This housing carries one wheel drive of a small wall-climbing toy. Take the wheel axle as datum: x along the body, y up, z outward from the body's middle plane. The 2 mm axle starts at z = 9.8 and carries a 10.1 mm gear at z = 14 to 16. A 1 mm fixed pin at x 5.7, y 3.3, from z = 9.3, carries a 10.4 mm worm wheel at z = 11.7 to 13.7. The motor, 6 mm across and 15 long, lies along x at y 10.4, z 12.7, its front face at x = 2, and its two leads leave at the back. Its worm has a 2 mm collar facing the motor at x = 3.45 and a 1.4 mm tip ending at x = 10, and pushes with up to 1.1 N either way, which the motor must not carry. A flat cover with two hooks closes the housing at z = 16.3. The chassis offers a boss for a 2 mm upright screw at x 15.4, y 0, z 13.2, a 1.3 mm slot at x = 8.5, and a rib that stops inward movement at z = 12.65. Its floor lies at y = -6.4. We need 400,000 a year, from moulds without slides.

Everything opens toward the cover, so one core forms all the bays and the mould opens straight along the axle. I choose PA6, injection-moulded, because its greased bores can serve as bearings: 2.1 mm for the axle, and a blind 1.04 mm hole that shuts the pin in. Walls are 1.1 mm.

Two saddles bored 5.9 mm grip the 6 mm motor. A wall in front of the worm's collar and the end of the bay behind its tip take the thrust, with 0.06 mm of play toward the motor and 0.11 mm away from it, as both walls have draft. The motor's own end float must be greater than this each way, or the motor meets the thrust first. A ring groove 0.35 mm deep round the worm wheel's thrust face lets the stub of that gear's gate run free.

The upright screw crosses the mould's pull, so its hole becomes a 2.2 mm slot open toward the cover. The case could slip inward out of that slot, but the chassis rib stops it after 0.1 mm. A foot 1 mm wide drops into the chassis slot and places the case along the body.

The wall under the gear has a flat at y = -6.2, which clears the chassis floor by 0.2 mm and leaves the wall 0.96 mm thick. Fully round, it would clear the floor by only 0.04 mm, and might touch it before the lug seats. The cover's round edge, 6.3 mm in radius, clears the floor by only 0.1 mm, so I ask the cover's designer for the same flat at y = -6.2.

CAD program (build123d, mm):

```python
"""Gear case."""

import math
from build123d import *

AXLE_Z = 9
WALL = 1
DRAFT, BOSS_DRAFT = 0.7, 1
GAP = 0.2  # round the motor's shaft, on the diameter
CAN_GRIP = 0.1
BELLY_Z = 1.6
FLOOR_Z = BELLY_Z + WALL
WHEEL_MOTOR = (6, 15, 0.8, 4.5, 2.2)
MODULE = 0.4
WHEEL_TEETH, PINION_TEETH, GEAR_TEETH = 24, 9, 24  # worm wheel, its pinion, output gear: 64 to 1
GEAR_W = 2
STEP_COLLAR_R = 1.4
TRACK_W, TRACK_DEPTH = 1.6, 0.35  # each gear's gate lies just outside its thrust face, over a ring groove in case or cover
STEP_ANGLE = 30
STEP_X, STEP_Y = (MODULE * (PINION_TEETH + GEAR_TEETH) / 2 * f(math.radians(STEP_ANGLE)) for f in (math.cos, math.sin))
WORM_R, WORM_L, WORM_X, WORM_Y = 2.3, 5, 3.7, 12.7  # a lead of 5 degrees: with the motor braked, it holds the toy on the wall
WORM_UP = STEP_Y + MODULE * WHEEL_TEETH / 2 + WORM_R
WORM_COLLAR, WORM_TIP = (2, 0.25), (1.4, 1.3)  # diameter and length; both bear on the case, which so takes the worm's thrust
THRUST_PLAY = 0.08  # each way, before the walls' draft; the play that results must be less than the motor's own end float
MOTOR_X = 2  # its front face
WHEEL_FLOOR_Y, GEAR_Y = WORM_Y - GEAR_W / 2 - 0.3, WORM_Y + GEAR_W / 2 + 0.3
GEAR_FLOOR_Y, COVER_Y = GEAR_Y - 0.15, GEAR_Y + GEAR_W + 0.3
CASE_WALL, GEAR_BAY, WHEEL_BAY, MOTOR_BAY = 1.1, 5.2, 5.45, 3.05
BAY_FROM, BAY_TO = MOTOR_X - WHEEL_MOTOR[1] - 0.15, WORM_X + WORM_L + WORM_TIP[1] + THRUST_PLAY
LUG_X, LUG_Y, LUG_T, LUG_SLOT, FOOT_X = 15.4, 13.2, 2.4, 2.2, 8.5  # the lug's seat is level with the axle
FLAT_Y = FLOOR_Z - AXLE_Z + 0.2  # the flat under the output gear, clear of the chassis floor
AXLE_D = 2
AXLE_Y = 9.8
GEAR_PIN_D, GEAR_PIN_L, GEAR_PIN_HOLE = 1, 8, 1.04
GEAR_PIN_Y = COVER_Y + WALL - GEAR_PIN_L  # it is shut in between blind holes in case and cover


def lean(height, degrees=DRAFT):
    return height * math.tan(math.radians(degrees))


def inset(points, by):
    """A closed outline, with every side moved inward."""
    area = sum(a[0] * b[1] - a[1] * b[0] for a, b in zip(points, [*points[1:], points[0]]))
    moved = []
    for k, here in enumerate(points):
        before, after = (Vector(here) - Vector(points[k - 1])).normalized(), (Vector(points[(k + 1) % len(points)]) - Vector(here)).normalized()
        shift = (before + after) * (by * math.copysign(1, area) / (1 + before.dot(after)))
        moved.append((here[0] - shift.Y, here[1] + shift.X))
    return moved


def spun(profile, at=(0, 0)):
    """A round body about an axis along z, from its outline (r, z)."""
    with BuildPart() as body:
        with BuildSketch(Plane.XZ):
            Polygon((0, profile[0][1]), *profile, (0, profile[-1][1]), align=None)
        revolve(axis=Axis.Z)
    return Pos(*at) * body.part


def post(at, d, tip, root):
    """A drafted boss or core pin, d across at its tip."""
    return spun([(d / 2, tip), (d / 2 + lean(abs(root - tip), BOSS_DRAFT), root)], at)


def block(x0, x1, y0, y1, tip, root):
    """A drafted rib, pad or pocket with these sizes at its tip."""
    return Solid.make_loft([Wire.make_polygon([(x, y, z) for x, y in inset([(x0, y0), (x1, y0), (x1, y1), (x0, y1)], by)])
                            for z, by in ((tip, 0), (root, -lean(abs(root - tip))))], ruled=True)


def prism(points, plane, start, end):
    with BuildPart() as body:
        with BuildSketch(plane.offset(start)):
            Polygon(*points, align=None)
        extrude(amount=end - start, dir=plane.z_dir)
    return body.part


def bays(wall, top):
    """The rooms for the output gear, the worm wheel and the motor, or with wall the case round them."""
    gear_floor, wheel_floor, motor_floor = GEAR_FLOOR_Y - wall, WHEEL_FLOOR_Y - wall, WORM_Y - MOTOR_BAY - wall
    with BuildPart() as rooms:
        add(post((0, 0), 2 * (GEAR_BAY + wall), gear_floor, top))
        add(post((STEP_X, STEP_Y), 2 * (WHEEL_BAY + wall), wheel_floor, top))
        add(post((0, 0), 2 * (AXLE_D / 2 + 0.5 + wall), wheel_floor, top))
        add(block(BAY_FROM - wall, BAY_TO + wall, WORM_UP - MOTOR_BAY - wall, WORM_UP + MOTOR_BAY + wall, motor_floor, top))
    return rooms.part


def along_motor(d, start, end):
    return Solid.make_cylinder(d / 2, end - start, Plane((start, WORM_UP, WORM_Y), x_dir=(0, 0, 1), z_dir=(1, 0, 0)))


def across_bay(start, end, tip, root, clear=-0.3):
    """A rib across the motor's bay."""
    return block(start, end, WORM_UP - MOTOR_BAY + clear, WORM_UP + MOTOR_BAY - clear, tip, root)


def u_slot(d, start, end):
    """A seat along the motor's axis, open toward the cover."""
    with BuildPart() as slot:
        add(along_motor(d, start, end))
        add(prism([(WORM_UP + side * (d / 2 + flare), WORM_Y + up) for side in (1, -1) for flare, up in ((0, 0), (0.3, 2))[::side]], Plane.YZ, start, end))
    return slot.part


def worm_bearings():
    """The wall on which the worm's collar bears, and the saddle for its tip."""
    floor, collar, tip = WORM_Y - MOTOR_BAY - 0.3, WORM_X - WORM_COLLAR[1] - THRUST_PLAY, WORM_X + WORM_L + 0.3
    with BuildPart() as walls:
        add([across_bay(MOTOR_X + 0.65, collar, WORM_Y + 1, floor), across_bay(tip, BAY_TO + 0.3, WORM_Y + WORM_TIP[0] / 2 - 0.1, floor)])
        add([u_slot(WHEEL_MOTOR[2] + GAP, MOTOR_X, WORM_X), u_slot(WORM_TIP[0] + 0.15, tip - 0.2, BAY_TO + 0.5)], mode=Mode.SUBTRACT)
        add(post((STEP_X, STEP_Y), 2 * WHEEL_BAY, floor - 0.1, COVER_Y), mode=Mode.SUBTRACT)
    return walls.part


def lead_notch():
    return block(BAY_FROM - 2, BAY_FROM + 0.5, WORM_UP - 1.7, WORM_UP + 1.7, WORM_Y - 0.9, COVER_Y + 0.5)


def lug_slot():
    return block(LUG_X - LUG_SLOT / 2, LUG_X + LUG_SLOT / 2, -1, LUG_T + 1, LUG_Y - LUG_SLOT / 2, COVER_Y + 1)


def floor_flat():
    """What the round wall under the output gear loses, so that the lug seats first."""
    return block(-3, 3, FLAT_Y - 1, FLAT_Y, COVER_Y + 0.1, GEAR_FLOOR_Y - CASE_WALL - 0.1)


def gate_track(at, r, floor, mouth):
    """A ring groove round a thrust face of radius r, in which the stub of a gear's gate runs free."""
    with BuildPart() as track:
        add(post(at, 2 * (r + TRACK_W), floor, mouth))
        add(post(at, 2 * r, mouth, floor), mode=Mode.SUBTRACT)
    return track.part


with BuildPart() as lug:
    add(block(STEP_X + 3, LUG_X + 3.6, -0.5, LUG_T - lean(LUG_Y - 10.3), 10.3, COVER_Y))
    split(bisect_by=Plane.XZ, keep=Keep.BOTTOM)  # its seat has no draft
with BuildPart() as case:
    add(bays(CASE_WALL, COVER_Y))
    add(block(FOOT_X - 0.5, FOOT_X + 0.5, FLOOR_Z - AXLE_Z + 0.3, 0, 10.8, COVER_Y))
    add(lug.part)
    add([post((0, 0), AXLE_D + 2.1, AXLE_Y, 11), post((STEP_X, STEP_Y), GEAR_PIN_D + 2, GEAR_PIN_Y - WALL, 11)])
    add(bays(0, COVER_Y + 0.1), mode=Mode.SUBTRACT)
    add(gate_track((STEP_X, STEP_Y), STEP_COLLAR_R, WHEEL_FLOOR_Y - TRACK_DEPTH, WHEEL_FLOOR_Y + 0.1), mode=Mode.SUBTRACT)
    with BuildPart():  # saddles that grip the motor, and the stop in front of it
        add([across_bay(x, x + 1.6, WORM_Y, WORM_Y - MOTOR_BAY - 0.3) for x in (BAY_FROM + 1.5, MOTOR_X - 4)])
        add(along_motor(WHEEL_MOTOR[0] - CAN_GRIP, BAY_FROM, MOTOR_X), mode=Mode.SUBTRACT)
        add(block(MOTOR_X + 0.1, MOTOR_X + 0.1 + CASE_WALL, WORM_UP + 1.4, WORM_UP + MOTOR_BAY + 0.3, WORM_Y + 0.9, WORM_Y - MOTOR_BAY - 0.3))
    add(worm_bearings())
    with BuildPart(mode=Mode.SUBTRACT):
        add([lead_notch(), lug_slot(), floor_flat()])
        add(spun([(AXLE_D / 2 + 0.05, 8), (AXLE_D / 2 + 0.05, 12)]))
        add(spun([(GEAR_PIN_HOLE / 2, GEAR_PIN_Y), (GEAR_PIN_HOLE / 2, 12)], (STEP_X, STEP_Y)))

result = case.part
```
